At the top end of the grab's timing link sits an eye that turns on a 32 mm pin between two lever plates, 61 mm apart inside. It is welded into the end of a 20 mm thick link bar of structural steel.

Two hardened bushes, 38 mm outside and 25 mm long, are pressed in from the ends. They are fed from an M6 grease nipple on top of the eye, at mid-width. A guard ring of 22 mm outside diameter is welded round the nipple; it stands on a face 25 mm from the pin's axis.

The link pushes and pulls with up to 183 kN, along a line about 28° off square to the nipple. The bushes must be in line after welding. It works in grit, so fresh grease has to reach both bushes. 150 a year.

I turn the eye from S355 bar, since it has to be welded to the bar and the guard. It is 59 mm long, which leaves 1 mm at each lever for the pull of the welds.

The outside is 55 mm, so the wall round the 38 mm bush seat is 8.5 mm. The weakest place is on top, where the guard's seat and the grease hole take metal away: 59 × 8.5 less both leaves about 409 mm². Half of 183 kN gives 224 MPa there, which S355 bears.

The guard's seat is a round recess of 22.5 mm, cut only 2.5 mm deep, so it locates the ring without costing much wall. The M6 hole under it opens between the bushes, where 9 mm of bore stays free and grease can go both ways.

The bush seat is bored through in one pass after welding. The ends are chamfered 0.8 mm to lead the bushes in.

The model, in build123d:

```python
"""Upper link eye. The pin's axis is Z, with the origin at mid-width; the top of the eye, with the nipple, points to +X."""

from build123d import *

PIN_D = 32
LEAD_IN = 0.8
EYE_GAP = 1
RIB_T = 8
LEVER_T = 12
OUTER_LEVER_Y, INNER_LEVER_Y = 83, -(RIB_T + LEVER_T) / 2  # middles of the plates, from the grab's middle: the link's outer lever lies at -OUTER_LEVER_Y, the inner one against a rib of the shell
BUSH_WALL = 3
EYE_D = 55
EYE_SEAT = 25
GUARD_SEAT_D = 22.5
LINK_EYE_W = OUTER_LEVER_Y + INNER_LEVER_Y - LEVER_T - 2 * EYE_GAP


def make_sleeve(outside, bore, length):
    with BuildPart() as sleeve:
        with BuildSketch():
            Circle(outside / 2)
            Circle(bore / 2, mode=Mode.SUBTRACT)
        extrude(amount=length)
        chamfer(sleeve.edges().filter_by(GeomType.CIRCLE), LEAD_IN)
    return sleeve.part


def make_lower_link_eye():
    return make_sleeve(EYE_D, PIN_D + 2 * BUSH_WALL, LINK_EYE_W)


with BuildPart() as eye:
    with Locations((0, 0, -LINK_EYE_W / 2)):
        add(make_lower_link_eye())
    with Locations(Plane.YZ.offset(EYE_D / 2)):
        CounterBoreHole(3, GUARD_SEAT_D / 2, EYE_D / 2 - EYE_SEAT, depth=EYE_D / 2)  # seat of the guard, and M6

result = eye.part
```
